- Carries the magnetic flux through one outer coil of a three-phase transformer, between an upper and a lower yoke.
- Datum: the middle of the limb's axis.
- Yokes: centre lines 455 mm above and below, 210 mm deep, leaving 700 mm between them. They follow the limb's cross-section, and end at its outer side. The joints may wander 10 mm either way.
- Coil: wound on a tube with a 224 mm bore, which is lowered over the limb. Four wedges, 20 mm wide, then bear on flats 105 mm from the axis, one on each side.
- Duty: 11.55 V a turn at 50 Hz, all year. Flux density about 1.55 T at most; the whole core may lose 1550 W.
- It works in hot mineral oil.
- 1000 limbs a year.

The flux alternates 50 times a second, so solid steel would heat up with eddy currents. The limb is a stack of 0.27 mm grain-oriented sheets, sheared from coil with the grain along the limb.

**Cross-section.** The tube is round but sheets are flat. Seven widths, from 210 down to 60 mm, step round inside a 220 mm circle and fill 351 cm² of its 380. At 96% steel that is 337 cm², and 11.55 / (4.44 x 50 x 0.0337) = 1.54 T. A plain square stack in the same circle has 242 cm² and would need 2.2 T, beyond saturation. The outermost steps lie 105 mm from the axis on all four sides, where the wedges bear.

**Ends.** They are mitred at 45°, so the flux turns the corner with little travel across the grain. The widest sheets are 1120 mm on the outer edge and 700 mm on the inner.

**Joints.** They step through five places 5 mm apart, one step every two sheets, so that each gap is bridged by neighbouring sheets. The model is coarser: it steps only from packet to packet, which would leave gaps up to 64 mm thick with no sheet across them. All sheets of one width are cut alike; they must be stacked with a step every two sheets, not as the solid shows.

The model, in CadQuery:

```python
"""Outer limb, lying along X with its outer side toward +Y.

The mitres step every two sheets; the solid steps packet by packet.
"""

import cadquery as cq

PACKETS = [(210, 32), (195, 50), (175, 66), (155, 78), (130, 88), (100, 97), (60, 105)]
WINDOW_H = 700
MITRE_STEPS, MITRE_STEP = 5, 5
YOKE_H = PACKETS[0][0]


def stacked(sheet):
    """Packets on both sides of z = 0; sheet gives the corners for a half width, and for a shift at the mitres."""
    stack = cq.Workplane("XY")
    below = 0
    for k, (width, above) in enumerate(PACKETS):
        shift = (k % MITRE_STEPS - MITRE_STEPS // 2) * MITRE_STEP
        packet = (
            cq.Workplane("XY", origin=(0, 0, below))
            .polyline(sheet(width / 2, shift))
            .close()
            .extrude(above - below)
        )
        stack = stack.union(packet)
        below = above
    return stack.union(stack.mirror("XY"))


end = (WINDOW_H + YOKE_H) / 2

result = stacked(lambda w, s: [(s - end - w, w), (s - end + w, -w), (s + end - w, -w), (s + end + w, w)])
```
